Needed: the closed end of an oval pneumatic cylinder for welding fixtures, 1,200 a year. Take the centre of the face toward the tube as origin, with z away from the tube.

- Section 120 x 48 mm, up to 26 mm long. Nothing may stand above the outer face.
- The tube's end face bears at z = 4. It is 102.4 x 41.4 mm outside; its 96 x 35 mm bore flares to 98.2 x 37.2 mm over the last 3 mm. A 2 mm O-ring seals it, and its flat walls must be kept from spreading.
- Four M6 tie rods at (±52.5, ±16) end at z = 16. Each takes a sleeve nut, 10 mm across and 16 mm long, that pulls 5 kN and needs at least 9 mm of thread.
- A stop pad, 28 x 4 mm with a 29.2 x 1.1 mm bead, meets the piston at z = 0.
- G1/4 air port on the +x side; 6 bar.

The cap has to seal, stop the piston and hide four nuts in a short length. It is milled from 6061-T6 flat bar in three set-ups, and is 23 mm long.

Each nut sinks into a 10.5 mm counterbore, 16.5 mm deep. That puts its seat at z = 6.5, so the tie rod reaches 9.5 mm into the nut and the nut ends 0.5 mm below the face. The seat stays 2.5 mm above the level of the tube pocket's floor.

The pocket is 102.5 x 41.5 mm and 4 mm deep, a close fit that holds the tube's walls. A 2.5 mm high spigot inside it backs the O-ring, and an undercut in the spigot holds the pad's bead.

The port is at z = 13, with 4.2 mm of metal between its thread and the nearest counterbores. Two 7 mm drillings meeting at x = 36 carry the air into the bore.

The part in CadQuery (millimetres):

```python
"""Rear cap."""

import math
import cadquery as cq

POINT = 140  # drill point
LEAD = 0.3  # chamfer at the mouth of a hole
EDGE = 0.4  # broken edges
WIDTH = 120
THICK = 48
REAR_CAP_L = 23
TIE_X, TIE_Y = 52.5, 16
TIE_PLACES = [(s * TIE_X, t * TIE_Y) for s, t in ((-1, -1), (1, -1), (1, 1), (-1, 1))]
TIE_HOLE = 6.6
NUT_SEAT_D, NUT_SEAT_DEPTH = 10.5, 16.5
TUBE_W, TUBE_T = 103, 42
TUBE_WALL = 3.5  # the extrusion is cold-drawn over a mandrel to a bore of H11
BORE_W, BORE_T = TUBE_W - 2 * TUBE_WALL, TUBE_T - 2 * TUBE_WALL
TUBE_IN, TUBE_PLAY = 4, 0.05  # a close pocket in each cap keeps the flat walls from bulging; the tube's whole end face bears on its floor
TUBE_STEP = 0.3
TUBE_END = (TUBE_W - 2 * TUBE_STEP, TUBE_T - 2 * TUBE_STEP)
TUBE_POCKET = tuple(size + 2 * TUBE_PLAY for size in TUBE_END)
CAP_SPIGOT_GAP, CAP_SPIGOT_L = 0.9, 2.5  # a low spigot stands in each pocket, so far inside the bore
CAP_SPIGOT = (BORE_W - 2 * CAP_SPIGOT_GAP, BORE_T - 2 * CAP_SPIGOT_GAP)
CAP_SPIGOT_SUNK = TUBE_IN - CAP_SPIGOT_L
PAD_D = 28
PAD_IN = 2.5
PAD_BEAD, PAD_BEAD_L, PAD_PLAY = 0.6, 1.1, 0.1  # the bead snaps into an undercut
PORT_THREAD = (13.16, 11, 11.8, 14)  # G1/4, ISO 228
PORT_Z = 13  # above each cap's lower face
AIRWAY_D, AIRWAY_X, AIRWAY_PAST = 7, 36, 4  # drilled way from port to bore


def turned(*outline):
    """A solid of revolution about z from its half section (r, z)."""
    return cq.Workplane("XZ").polyline(outline).close().revolve(360, (0, 0), (0, 1))


def point_of(d):
    return d / 2 / math.tan(math.radians(POINT / 2))


def blind(d, depth, core_d, core_depth):
    """The room of a tapped or reamed hole over its drilled core, from z = 0 down."""
    r, core = d / 2, core_d / 2
    return turned((0, 0), (r + LEAD, 0), (r, -LEAD), (r, -depth), (core, -depth), (core, -core_depth), (0, -core_depth - point_of(core_d)))


def drilled(d, depth):
    return turned((0, 0), (d / 2, 0), (d / 2, -depth), (0, -depth - point_of(d)))


def tube_seat():
    """The room of a cap's tube pocket round its spigot, and of the pad's recess, from z = 0 up."""
    spigot = (
        cq.Workplane("XY", origin=(0, 0, CAP_SPIGOT_SUNK))
        .slot2D(*CAP_SPIGOT)
        .extrude(CAP_SPIGOT_L)
        .faces("<Z")
        .edges()
        .chamfer(LEAD)
    )
    lead_in = (
        cq.Workplane("XY")
        .slot2D(*(size + 2 * LEAD for size in TUBE_POCKET))
        .workplane(offset=LEAD)
        .slot2D(*TUBE_POCKET)
        .loft(ruled=True)
    )
    r, floor = PAD_D / 2, CAP_SPIGOT_SUNK + PAD_IN
    undercut_r, undercut_z = r + PAD_BEAD + PAD_PLAY, floor - PAD_BEAD_L - PAD_PLAY
    pad_recess = turned(
        (0, CAP_SPIGOT_SUNK),
        (r + LEAD, CAP_SPIGOT_SUNK),
        (r, CAP_SPIGOT_SUNK + LEAD),
        (r, undercut_z),
        (undercut_r, undercut_z),
        (undercut_r, floor),
        (0, floor),
    )
    return (
        cq.Workplane("XY")
        .slot2D(*TUBE_POCKET)
        .extrude(TUBE_IN)
        .union(lead_in)
        .cut(spigot)
        .union(pad_recess)
    )


def air_port():
    """The room of the port and its airway, from x = 0 inwards."""
    port = blind(*PORT_THREAD).union(drilled(AIRWAY_D, WIDTH / 2 - AIRWAY_X + AIRWAY_PAST))
    return port.rotate((0, 0, 0), (0, 1, 0), 90)


airway = (
    drilled(AIRWAY_D, PORT_Z + AIRWAY_PAST)
    .rotate((0, 0, 0), (1, 0, 0), 180)
    .translate((AIRWAY_X, 0, 0))
)

cap = (
    cq.Workplane("XY")
    .box(WIDTH, THICK, REAR_CAP_L, centered=(True, True, False))
    .edges()
    .chamfer(EDGE)
    .faces(">Z")
    .workplane(origin=(0, 0, REAR_CAP_L))
    .pushPoints(TIE_PLACES)
    .cboreHole(TIE_HOLE, NUT_SEAT_D, NUT_SEAT_DEPTH)
    .faces(">Z")
    .edges("%CIRCLE")
    .chamfer(LEAD)
    .cut(tube_seat())
    .cut(airway)
    .cut(air_port().translate((WIDTH / 2, 0, PORT_Z)))
)

result = cap
```
